- Metal end of a drone's removable landing leg. Datum: mouth of the body's leg socket, upward positive, along the leg.
- Socket: bore Ø25 mm, open to +44 mm, with a fixed Ø3 mm pin straight across it at +34 mm.
- Leg: carbon tube 22 × 19 mm, its end at +28 mm.
- A screwed collar, already on the tube, pulls the leg home. Its inner shoulder ends up at −7 mm, bored Ø28.5 mm above and Ø22.5 mm below.
- The leg must not turn about its axis.
- A hard landing bends it by 15 N m at the mouth.
- Fitted by hand, outdoors and wet.
- We need 120 a year.

Bare carbon tube would wear in the socket and has no shoulder to pull on. A turned 6061 ferrule gives both.

Its 24.92 mm spigot runs 38 mm into the 25 mm socket, loose enough to fit by hand. A flange 28 mm across and 7 mm thick is gripped between collar and socket. The tube is bonded in a 22.2 mm bore, up to a shoulder at +28 mm. Anodising and the 0.1 mm bond keep carbon and aluminium apart.

The weakest ring, 24.92 over 22.2 mm, sees 15 N m at the mouth, or about 27 MPa without help from the tube.

A slot 3.1 mm wide across the top straddles the socket's pin and stops the leg from turning. Its floor stays 0.5 mm short of the pin, so the flange seats first and the pin carries no clamping force.

The model, in CadQuery:

```python
"""Leg ferrule. z runs up the leg, and the socket's mouth, the brief's datum, is at z = 244."""

import cadquery as cq

GLUE = 0.2
TUBE_D, TUBE_BORE = 22, 19  # the leg's carbon tube
STRUT_Z = (13, 272)
FERRULE_SLOT = (3.1, 276)  # width, floor
FERRULE_OUT = [(28, 237), (28, 244), (24.92, 244), (24.92, 281.5), (24, 282)]
FERRULE_BORE = [(23, 237), (TUBE_D + GLUE, 237.4), (TUBE_D + GLUE, STRUT_Z[1]), (TUBE_BORE, STRUT_Z[1]), (TUBE_BORE, 282)]


def turned(outside, inside):
    """Revolves rows of (diameter, z) about z."""
    rows = [*outside, *reversed(inside)]
    return cq.Workplane("XZ").polyline([(d / 2, z) for d, z in rows]).close().revolve(360, (0, 0), (0, 1))


slot = (
    cq.Workplane("XY")
    .workplane(offset=FERRULE_SLOT[1])
    .rect(FERRULE_SLOT[0], 30)
    .extrude(FERRULE_OUT[-1][1] - FERRULE_SLOT[1])
)
ferrule = turned(FERRULE_OUT, FERRULE_BORE).cut(slot)

result = ferrule
```
